Here's what sits on the servomotor's shaft, in mm rearward from the mounting face:
- Pinion: -58 to -22, spline JIS D 2001 32 x 30 x 1 (20° flanks), pulled up by an M12 screw.
- Oil seal, 40 bore: 2 to 9.
- Bearing 6208: 14 to 32, with a 40 mm circlip ahead.
- Rotor: 34 to 117, bore 45, two opposite keys 8 x 7 x 80, centred at 75.5.
- Brake hub: 126 to 161, bore 35 H7, key 10 x 8 x 32, centred at 143.5.
- Bearing 6206: 183 to 199, with a 0.5 shim ahead.
- Spacer: 199 to 204, bore 17.1, outside 38, between the bearing's inner ring and the resolver rotor.
- Resolver rotor: 204 to 228, bore 17, then an 8 thick M16 x 1 nut that clamps everything back to the shim.

The pinion pushes 1,680 N sideways at -40. Torque peaks at 72 N m, the brake holds 41, and speed is 3,000 rpm. Make 6,000 yearly.

Everything slides on from one end or the other, so the seats step down both ways from a 49 collar between front bearing and rotor. I turn it from 42CrMo4 bar, hob the spline, mill the keyways, harden the seal track and grind the journals. Hobbing and grinding run between centres, so both ends have a 60° one: the tail's is 5 wide, and the mouth of the M12 hole is countersunk 16 wide. A plain mouth would leave the machine's centre only the thread's edge to run on; the countersink gives it a cone 3.5 deep, and 20.5 of thread stay below for the pinion's screw.

The neck behind the spline is 29, just under the spline's 29.1 root, so the hob runs out freely. It is also the weakest section: 1,680 N × 38 mm gives 27 MPa of bending, and 72 N m gives 15 MPa of shear. Both are small for this steel.

Seats are 45.06 for the rotor, 35.05 for the hub, and 0.016 over nominal for both bearings. The resolver's seat is 16.98, so its rotor slides on.

A groove at the rear bearing's shoulder lets the shim lie flat. The 30 journal stops 1 short of the bearing's rear face, so the nut clamps the ring and not the shaft.

The part in CadQuery (millimetres):

```python
"""Shaft."""

import math
import cadquery as cq

FRONT_BEARING, FRONT_BEARING_Z = (40, 80, 18), 14
SHIELD = (183, 188)  # the bearing wall
REAR_BEARING = (30, 62, 16)
STACK_Z = 38
CORE_BORE = 45
CORE_SHEET_T, CORE_SHEETS = 0.5, 150
CORE_L = CORE_SHEETS * CORE_SHEET_T
CORE_END = STACK_Z + CORE_L
CORE_KEY = (8, 7, 80)
CORE_KEY_DEPTHS = (4, 3.3)
BALANCE_T = 4
BRAKE_Z = 126
BRAKE_BORE = 35
BRAKE_HUB_L = 35
SHIM = (30, 42, 0.5)  # between the shaft's shoulder and the rear bearing: chosen from 0.2 to 0.8, it sets the brake's gap
KEY = (10, 8, 32)
KEY_DEPTH = 5
RESOLVER_Z = 204
RESOLVER_L = 24
RESOLVER_BORE = 17
SHAFT_END_L, SHAFT_TAIL = 58, 237
SPLINE_D, SPLINE_TEETH, SPLINE_MODULE, SPLINE_ANGLE, SPLINE_SHIFT = 32, 30, 1, 20, 0.8
SPLINE_L, SPLINE_BACKLASH, NECK_D = 36, 0.03, 29
SHAFT_END_D = SPLINE_D - 0.2 * SPLINE_MODULE
CENTRE_THREAD, CENTRE_DEPTH, CENTRE_HOLE = 12, (24, 30), 5  # DIN 332
CENTRE_MOUTH = 16  # the thread's mouth is countersunk at 60 degrees, so that the shaft runs between centres
COLLAR_D, STEP_D, TAIL_THREAD = 49, 42, 16
CORE_PRESS, HUB_PRESS, BEARING_PRESS, SLIDE_FIT = 0.06, 0.05, 0.016, 0.02  # the brake hub's seat is r6, for a bore H7
CIRCLIP = (1.75, 37.5, 1.85, 6, 4.4, 2.5, 5, 5.6)  # DIN 471 40: thickness, groove, slot, lug, width, plier hole, lug width, gap
RELIEF_D, RELIEF_W = 29.4, 1.6  # the rear journal ends in a groove, so that the shim lies flat on its shoulder
FRONT_BEARING_END = FRONT_BEARING_Z + FRONT_BEARING[2]
REAR_BEARING_END = SHIELD[0] + REAR_BEARING[2]
JOURNALS = [d / 2 for d in (FRONT_BEARING[0] + BEARING_PRESS, CORE_BORE + CORE_PRESS, BRAKE_BORE + HUB_PRESS, REAR_BEARING[0] + BEARING_PRESS, RESOLVER_BORE - SLIDE_FIT)]
KEY_Z, CORE_KEY_Z = BRAKE_Z + BRAKE_HUB_L / 2, STACK_Z + CORE_L / 2
CIRCLIP_Z = FRONT_BEARING_Z - CIRCLIP[2]
SHIM_Z = SHIELD[0] - SHIM[2]


def tan(angle):
    return math.tan(math.radians(angle))


def polar(r, angle):
    return r * math.cos(math.radians(angle)), r * math.sin(math.radians(angle))


def half_section(points):
    """A closed outline in the XZ plane through (radius, z) points."""
    return cq.Workplane("XZ").polyline(points).close()


def tapped_hole(d, pitch, depths):
    """A blind thread that goes down from z = 0, with its tap drill."""
    thread, drill = depths
    r = round(d - pitch + 0.01, 1) / 2
    section = half_section([(0, 1), (d / 2, 1), (d / 2, -thread), (r, -thread), (r, -drill), (0, -drill - r / tan(70))])
    return section.revolve(360, (0, 0, 0), (0, 1, 0))


def shaft_profile():
    """The turned outline as (radius, z), from the output end to the tail."""
    end, neck = SHAFT_END_D / 2, NECK_D / 2
    front, core, brake, rear, resolver = JOURNALS
    collar_end, core_end, nut = STACK_Z - BALANCE_T, CORE_END + BALANCE_T + 5, RESOLVER_Z + RESOLVER_L
    hub_end, shim, rear_end = BRAKE_Z + BRAKE_HUB_L, SHIM_Z, REAR_BEARING_END - 1
    return [
        (end - 2, -SHAFT_END_L), (end, 2 - SHAFT_END_L), (end, SPLINE_L - SHAFT_END_L - 1), (neck, SPLINE_L - SHAFT_END_L + 4), (neck, -2), (neck + 2, 0),
        (front - 1.6, 0), (front, 2), (front, FRONT_BEARING_END), (COLLAR_D / 2, FRONT_BEARING_END), (COLLAR_D / 2, collar_end), (core, collar_end),
        (core, core_end - 2), (core - 0.5, core_end), (STEP_D / 2, core_end), (STEP_D / 2, BRAKE_Z), (brake, BRAKE_Z),
        (brake, hub_end + 1), (BRAKE_BORE / 2 - 0.2, hub_end + 3), (BRAKE_BORE / 2 - 0.2, shim),
        (rear, shim), (rear, rear_end - 1), (rear - 0.5, rear_end), (resolver, rear_end),
        (resolver, nut - 4.5), (TAIL_THREAD / 2 - 0.8, nut - 3), (TAIL_THREAD / 2 - 0.8, nut - 1.3), (TAIL_THREAD / 2, nut - 0.5),
        (TAIL_THREAD / 2, SHAFT_TAIL - 0.8), (TAIL_THREAD / 2 - 0.8, SHAFT_TAIL)]


def spline_gap():
    """One involute gap of the output spline, about +x."""
    alpha, pitch = math.radians(SPLINE_ANGLE), SPLINE_MODULE * SPLINE_TEETH / 2
    base, root = pitch * math.cos(alpha), pitch + (SPLINE_SHIFT - 1.25) * SPLINE_MODULE
    width = math.pi / (2 * SPLINE_TEETH) - 2 * SPLINE_SHIFT * math.tan(alpha) / SPLINE_TEETH + SPLINE_BACKLASH / (2 * pitch)

    def flank(r, side):
        angle = math.acos(min(1, base / r))
        return polar(r, side * math.degrees(width + math.tan(angle) - angle - math.tan(alpha) + alpha))

    tip = SHAFT_END_D / 2 + 0.2
    middle = (root + tip) / 2
    return (
        cq.Workplane("XY", origin=(0, 0, -SHAFT_END_L))
        .moveTo(*flank(root, 1))
        .threePointArc(flank(middle, 1), flank(tip, 1))
        .lineTo(*flank(tip, -1))
        .threePointArc(flank(middle, -1), flank(root, -1))
        .close()
        .extrude(SPLINE_L + 4)
    )


KEY_SEAT = cq.Plane(origin=(0, BRAKE_BORE / 2 - KEY_DEPTH, KEY_Z), xDir=(0, 0, 1), normal=(0, 1, 0))
CORE_KEY_SEATS = [cq.Plane(origin=(0, side * (CORE_BORE / 2 - CORE_KEY_DEPTHS[0]), CORE_KEY_Z), xDir=(0, 0, 1), normal=(0, side, 0)) for side in (1, -1)]


def tube(bore, d, length):
    return cq.Workplane("XY").circle(d / 2).circle(bore / 2).extrude(length)


shaft = half_section([
    (0, CENTRE_MOUTH / 2 / tan(30) - SHAFT_END_L), (CENTRE_MOUTH / 2, -SHAFT_END_L),
    *shaft_profile(),
    (CENTRE_HOLE / 2, SHAFT_TAIL), (0, SHAFT_TAIL - CENTRE_HOLE / 2 / tan(30)),
]).revolve(360, (0, 0, 0), (0, 1, 0))
shaft = shaft.cut(tube(CIRCLIP[1], FRONT_BEARING[0] + 2, CIRCLIP[2]).translate((0, 0, CIRCLIP_Z)))
shaft = shaft.cut(tube(RELIEF_D, REAR_BEARING[0] + 2, RELIEF_W).translate((0, 0, SHIM_Z)))

gap = spline_gap().val()
gaps = cq.Workplane("XY").polarArray(0, 180 / SPLINE_TEETH, 360, SPLINE_TEETH).eachpoint(lambda loc: gap.moved(loc))
shaft = shaft.cut(gaps)

centre = tapped_hole(CENTRE_THREAD, 1.75, CENTRE_DEPTH)
shaft = shaft.cut(centre.rotate((0, 0, 0), (1, 0, 0), 180).translate((0, 0, -SHAFT_END_L)))

for seat, (width, height, length) in ((KEY_SEAT, KEY), *[(seat, CORE_KEY) for seat in CORE_KEY_SEATS]):
    shaft = shaft.cut(cq.Workplane(seat).slot2D(length, width).extrude(height))

result = shaft
```
